An outdoor electronics case on a rail vehicle has a lift-off lid. This part keeps rain and dust out between the two.

- The case's rim is the bare edge of 2 mm sheet, 445 × 295 mm outside.
- The lid is a shallow folded tray. Its flat inner face measures 447 × 297 mm between the bends.
- Four pillars stop the lid 2.7 mm above the rim. They are 14 mm thick and stand at ±200 and ±110 mm from the middle.
- The part stays with the lid when that is taken off for service.
- Six are needed a year.

The lid stops at a fixed gap, so thickness sets the squeeze. Foam 4 mm thick closes to 2.7 mm, which is 1.3 mm or about a third: enough to follow an uneven folded rim.

The ring is cut in one piece from sheet, so there is no joint at a corner to leak. Its outside is 446.6 × 296.6 mm. It just fits the flat of the lid, and the bends locate it while it is glued in.

The opening is 429 × 279 mm, which leaves a strip 8.8 mm wide. The rim presses 0.8 mm inside the strip's outer edge, with 6 mm of foam to spare on the inner side. The pillars stay 7.5 mm clear of the foam, so they meet the lid directly.

The part in OpenSCAD (millimetres):

```openscad
// Enclosure gasket.

$fn = 96;

GASKET_T = 4;
ENCLOSURE = [445, 295, 210];
eps = 0.01;

module rectangle(size, radius) {
    offset(r = radius)
        square([size[0] - 2 * radius, size[1] - 2 * radius], center = true);
}

size = ENCLOSURE;

difference() {
    linear_extrude(height = GASKET_T)
        rectangle([size[0] + 1.6, size[1] + 1.6], 1);
    translate([0, 0, -eps])
        linear_extrude(height = GASKET_T + 2 * eps)
            rectangle([size[0] - 16, size[1] - 16], 3);
}
```
